Two doors close the rear of an electrical cabinet against conductive dust, and along the top they need a strip to seal and lock on, welded under the top rail between legs whose inner faces are at x ±380 from the middle. Measured down from the rail, foam covers the strip's rear face from 0 to 12 (over the middle 20 of its length, down to its lower edge), a removable centre post 3 mm thick is screwed to its front face with M3 × 6 at x ±15, 6 down, and the lock axes are at x ±189.5, 39.5 down, with bodies 19 across. Each lock's cam, turned by hand, reaches 28 up from its axis and pulls on the strip's front face, 22 inside the doors' outer face; turned aside, it still reaches 16 up and has to pass under the strip as the door opens, which limits the strip to 23.5. The doors are 15 deep and squeeze the foam to 4, and 40 strips are made a year.

The locks set the strip's height. A cam's tip stops 39.5 − 28 = 11.5 below the rail, so a strip as narrow as the foam, 12, would give it a hold of only 0.5. At 22 high the cam overlaps by 10.5, and the lock bodies still pass underneath. So does the cam when it is turned aside: its edge is then 39.5 − 16 = 23.5 below the rail, 1.5 clear of the strip.

Thickness follows from the depths: 22 to the cam, less 15 of door and 4 of squeezed foam, leaves 3.

The centre post's screws come from the front, while the rear face belongs to the foam, where nuts would lift the seal. So the strip itself has two M3 threads, six turns each. A screw 6 long goes through 3 of post and 3 of strip, and ends flush under the foam.

It is a flat piece of S235, 758 × 22, laser cut and tapped. It is welded in and powder coated with the threads masked. At 760 it would be exactly as long as the gap between the legs, and a frame that has drawn in a little would not take it, so it is 2 shorter. The weld under the rail does not close the 1 that this leaves at each end, so each end must be welded to its leg too, or dust gets in; these welds go on the front face, clear of the foam.

The model, in FreeCAD:

```python
"""Door strip. The origin is in the middle of its rear face, 11 below the rail; y points up, and z to the front."""

import FreeCAD as App
import Part
from FreeCAD import Vector


def grid(us, vs):
    return [(u, v) for v in vs for u in us]


def both(size, middle=0):
    return (middle - size, middle + size)


def about(centre, points):
    return [(centre[0] + u, centre[1] + v) for u, v in points]


TUBE = 40
TABLE_Z = 560
PLATE = 12
LEG_X = 400
INSIDE_X = LEG_X - TUBE / 2
PAD_T = 7
FRAME_TOP = TABLE_Z - PLATE - PAD_T
LEG_TOP = FRAME_TOP - TUBE
CASTOR_H = 108
LEG_FOOT = CASTOR_H + PLATE
SILL = LEG_FOOT + TUBE
STRIP_H = 22
STRIP_T = 3
REBATE = 12
END_GAP = 1  # to each leg, as the frame draws in when it is welded; the end welds close it
MULLION_SCREWS = grid(both(15), (SILL + REBATE / 2, LEG_TOP - REBATE / 2))


def holes(shape, points, diameter, depth):
    return shape.cut([Part.makeCylinder(diameter / 2, depth, Vector(x, y, 0)) for x, y in points])


def rebate_strip(length, width):
    """It carries the seal that the doors shut on."""
    return Part.makeBox(length, width, STRIP_T, Vector(-length / 2, -width / 2, 0))


strip = rebate_strip(2 * (INSIDE_X - END_GAP), STRIP_H)
strip = holes(strip, about((0, STRIP_H / 2 - LEG_TOP), MULLION_SCREWS), 3, STRIP_T)  # M3

result = strip
Part.show(result)
```
